- Lower leg of a two-legged walking robot, between the knee servo's horn and the foot.
- Datum: middle of the lower end; x outward, y back, z up.
- Foot: a board 6 mm thick under z = 0, held from below along x = 0.
- Knee: a flat six-armed horn, 32 mm across, lies against x = +6.5 with its axis at y = 0, z = 116. Its four usable holes are at y = ±12.3 and 7.1 mm above and below the axis.
- The other leg swings past beyond x = -20.7.
- Loads: 17 N down in a footfall, and up to 0.54 N m, a servo's stall torque, fore-aft or sideways.
- Ten a year, for indoor use.

A length of planed 13 x 38 mm pine does the whole job. The 38 mm face carries the full 32 mm horn with 3 mm to spare at front and back. The 13 mm thickness takes horn screws that bite 10.2 mm. It stays 14.2 mm clear of the plane that the other leg keeps beyond.

The piece is crosscut at 132 mm, so the wood ends 16 mm above the knee axis, level with the horn's tips. The upper rear corner is routed off, 13 by 7 mm; about 4.1 mm of wood remains from that cut to the nearest horn pilot.

Four pilots, 9 mm apart, run up the lower end for the foot. They are in end grain, the weaker direction, so there are four: 0.54 N m sideways over half the thickness gives 540 / (4 x 6.5) = 21 N on each screw. Bending is slight, about 0.5 MPa.

The part in FreeCAD (millimetres):

```python
"""Left shin."""

import math

import FreeCAD as App
import Part
from FreeCAD import Vector

THICK = 13
WIDE = 38
PILOT_D = 1.4
PILOT_DEPTH = 11
FACE_ARMS = (14.2, (60, 120, 240, 300))
SOLE_PITCH = 9  # the four screws under each shin
SHIN_L, KNEE_DOWN, SHIN_CORNER = 132, 16, (13, 7)


def horn_holes(arms):
    radius, angles = arms
    return [(radius * math.cos(math.radians(a)), radius * math.sin(math.radians(a))) for a in angles]


def pilots(mouths, along):
    return [Part.makeCylinder(PILOT_D / 2, PILOT_DEPTH, Vector(*at), Vector(*along)) for at in mouths]


SOLE_SCREWS = [(k - 1.5) * SOLE_PITCH for k in range(4)]


def shin_holes(side):
    knee = [(side * THICK / 2, y, SHIN_L - KNEE_DOWN + z) for z, y in horn_holes(FACE_ARMS)]
    return pilots(knee, (-side, 0, 0)) + pilots([(0, y, 0) for y in SOLE_SCREWS], (0, 0, 1))


along, down = SHIN_CORNER
outline = [
    (-WIDE / 2, 0),
    (WIDE / 2, 0),
    (WIDE / 2, SHIN_L - down),
    (WIDE / 2 - along, SHIN_L),
    (-WIDE / 2, SHIN_L),
]
points = [Vector(-THICK / 2, y, z) for y, z in outline]
profile = Part.Face(Part.makePolygon(points + points[:1]))
shin = profile.extrude(Vector(THICK, 0, 0))
shin = shin.cut(shin_holes(1))

result = shin
Part.show(result)
```
